This is the last link of a 16 kg robot arm: it carries the gripper and houses a small circuit board. Datum: tool face z = 0, arm toward −z, flange pin hole at 0°.

- Tool side: ISO 9409-1-50-4-M6.
- Arm side: a Ø80 g6 spigot enters 15 mm from z = −58. Its last 6 mm are Ø77.9 with an O-ring. It has eight radial M4 threads 6 mm in, the first at 22.5°, and a 3 mm key pin at 0°, 3 mm in and 3 mm proud.
- A stretched band, 12 mm wide, covers those screws: seat Ø87, outside Ø90.
- An M8 socket at 0° and push buttons at ±60°: M10 × 0.75 barrels 13 mm long, heads Ø12.
- Board: Ø54, on three M2.5 standoffs with 6 mm studs, on Ø42 at 30°, 150° and 270°.
- Peak moment 90 N m. IP54. 100 a year.

Nearly every surface is round about one axis, so I turn the body from 6061-T6 bar and mill the flats, key slot and holes.

The floor between tool face and board room is 18 mm thick. The M6 core holes go 15 mm deep and so stay blind, which keeps water out. Tilted by 90 N m across a diagonal, the most loaded M6 screw pulls with 90 / 0.05 = 1.8 kN.

The boss is Ø63 h7 and 6.5 mm high. The centring recess is 6.2 mm deep.

Inside, a Ø68 room takes the board. Three flats, 42 mm from the axis, give the fittings' heads a level seat to seal on and leave 8 mm of wall for their fine thread.

At the arm end the bore is Ø80 and narrows to Ø78 for the O-ring, past the screw holes, so that the ring is not cut. The lip is 3.5 mm thick and countersunk, so the M4 heads lie under the band.

The model, in CadQuery:

```python
"""Tool body."""

import math
import cadquery as cq


class Ring:
    """Screws on a bolt circle: thread, length, how many, circle, angle of the first."""

    def __init__(s, d, length, count, circle, start):
        s.d, s.length, s.count, s.circle, s.start = d, length, count, circle, start


LEAD_IN = 0.5
SOCKET_PAST_BAND = 3
TIP, TIP_STEP, TIP_GAP, TIP_LEAD = 6, 1, 0.3, (0.8, 30)  # a spigot's tip is stepped down, so that its O-ring passes the screw holes untouched; width and angle of its lead-in
SUNK = 0.3  # the radial screws' heads below their lip
KEY_PIN = 3
KEY_AT = 3
KEY_SLOT = 3.1
PITCH = {2.5: 0.45, 6: 1}
CLEARANCE = {4: 4.5}
SUNK_HEAD = 2.24  # ISO 10642, times d

# housing, cap and band
RADIUS = 45
BAND = 12
BAND_WALL = 1.5
SOCKET = 80
RADIAL_SCREWS = Ring(4, 10, 8, 0, 22.5)
LIP = RADIUS - BAND_WALL
DEPTH = BAND + SOCKET_PAST_BAND
TIP_BORE = SOCKET - 2 * TIP_STEP

TOOL_LENGTH = 58
TOOL_BOSS, TOOL_BOSS_HEIGHT, TOOL_BOSS_ROOT, TOOL_RECESS, TOOL_RECESS_DEPTH = 63, 6.5, 0.4, 31.5, 6.2
TOOL_SCREWS = Ring(6, 11, 4, 50, 45)
TOOL_PIN, TOOL_PIN_DEPTH = 6, 6
TOOL_ROOM, TOOL_FLOOR = 68, 18
FLAT_AT, FLAT_Z, FLAT_LENGTH, FLAT_ANGLES = 42, -27, 19, (0, 60, -60)
FITTING = 10
FITTING_DEPTH = 13
STUD = 6
TOOL_POSTS = Ring(2.5, 5, 3, 42, 30)


def thread_depth(d, reach):
    """Full thread for a screw that reaches so far in, and the depth of its core hole."""
    depth = math.ceil(reach + 1.5 * PITCH[d])
    return depth, depth + 2 * PITCH[d]


def tapped(ring, reach, z=0, way=-1):
    """Tapped holes on a bolt circle at height z, drilled down, or up if way is 1."""
    depth, drilled = thread_depth(ring.d, reach)

    def bores(d, length):
        return (
            cq.Workplane("XY", origin=(0, 0, z))
            .polarArray(ring.circle / 2, ring.start, 360, ring.count)
            .circle(d / 2)
            .extrude(way * length)
        )

    return bores(ring.d, depth).union(bores(ring.d - PITCH[ring.d], drilled))


def countersunk(d, depth, sunk, r, z):
    """A countersunk hole along x, from radius r inward."""
    mouth = SUNK_HEAD * d / 2 + sunk
    hole = CLEARANCE[d] / 2
    return (
        cq.Workplane("XZ", origin=(r, 0, z))
        .polyline([(0.5, 0), (0.5, mouth + 0.5), (hole - mouth, hole), (-depth, hole), (-depth, 0)])
        .close()
        .revolve(360, (0, 0, 0), (1, 0, 0))
    )


def turned_body():
    boss = (TOOL_BOSS - 0.02) / 2
    recess = TOOL_RECESS / 2
    edge = 3  # rounds the shoulder
    ledge, (width, angle) = DEPTH - TIP + TIP_GAP - TOOL_LENGTH, TIP_LEAD
    return (
        cq.Workplane("XZ")
        .moveTo(0, -TOOL_FLOOR)
        .lineTo(TOOL_ROOM / 2, -TOOL_FLOOR)
        .lineTo(TOOL_ROOM / 2, DEPTH - TOOL_LENGTH)
        # The O-ring's bore begins past the screw holes.
        .lineTo(TIP_BORE / 2, DEPTH - TOOL_LENGTH)
        .lineTo(TIP_BORE / 2, ledge + width / math.tan(math.radians(angle)))
        .lineTo(TIP_BORE / 2 + width, ledge)
        .lineTo(SOCKET / 2, ledge)
        .lineTo(SOCKET / 2, LEAD_IN - TOOL_LENGTH)
        .lineTo(SOCKET / 2 + LEAD_IN, -TOOL_LENGTH)
        .lineTo(LIP, -TOOL_LENGTH)
        .lineTo(LIP, BAND - TOOL_LENGTH)
        .lineTo(RADIUS, BAND - TOOL_LENGTH)
        .lineTo(RADIUS, -TOOL_BOSS_HEIGHT - edge)
        .tangentArcPoint((RADIUS - edge, -TOOL_BOSS_HEIGHT), relative=False)
        .lineTo(boss + TOOL_BOSS_ROOT, -TOOL_BOSS_HEIGHT)
        .tangentArcPoint((boss, TOOL_BOSS_ROOT - TOOL_BOSS_HEIGHT), relative=False)
        .lineTo(boss, -LEAD_IN)
        .lineTo(boss - LEAD_IN, 0)
        .lineTo(recess + LEAD_IN, 0)
        .lineTo(recess, -LEAD_IN)
        .lineTo(recess, -TOOL_RECESS_DEPTH)
        .lineTo(0, -TOOL_RECESS_DEPTH)
        .close()
        .revolve(360, (0, 0, 0), (0, 1, 0))
    )


def make_tool_body():
    low, high, ramp = FLAT_Z - FLAT_LENGTH / 2, FLAT_Z + FLAT_LENGTH / 2, RADIUS - FLAT_AT + 1
    body = turned_body()

    # flats with their fittings
    flat = (
        cq.Workplane("XZ")
        .polyline([(FLAT_AT, low), (FLAT_AT + ramp, low - ramp), (FLAT_AT + ramp, high + ramp), (FLAT_AT, high)])
        .close()
        .extrude(200, both=True)
    )
    fitting = cq.Workplane("YZ", origin=(FLAT_AT, 0, FLAT_Z)).circle(FITTING / 2).extrude(-FITTING_DEPTH)
    for angle in FLAT_ANGLES:
        body = body.cut(flat.rotate((0, 0, 0), (0, 0, 1), angle))
        body = body.cut(fitting.rotate((0, 0, 0), (0, 0, 1), angle))

    # flange screws, pin and posts
    body = body.cut(tapped(TOOL_SCREWS, TOOL_SCREWS.length))
    pin = cq.Workplane("XY").center(TOOL_SCREWS.circle / 2, 0).circle(TOOL_PIN / 2).extrude(-TOOL_PIN_DEPTH)
    body = body.cut(pin)
    body = body.cut(tapped(TOOL_POSTS, STUD, -TOOL_FLOOR, way=1))

    # countersunk holes and the key's slot, through the lip of the socket
    wall = LIP - SOCKET / 2 + 1
    screw = countersunk(RADIAL_SCREWS.d, wall, SUNK, LIP, BAND / 2 - TOOL_LENGTH)
    for k in range(RADIAL_SCREWS.count):
        angle = RADIAL_SCREWS.start + 360 * k / RADIAL_SCREWS.count
        body = body.cut(screw.rotate((0, 0, 0), (0, 0, 1), angle))
    key = (
        cq.Workplane("YZ", origin=(LIP + 1, 0, -TOOL_LENGTH))
        .rect(KEY_SLOT, 2 * (KEY_AT + KEY_PIN))
        .extrude(-(wall + 1))
    )
    return body.cut(key)


result = make_tool_body()
```
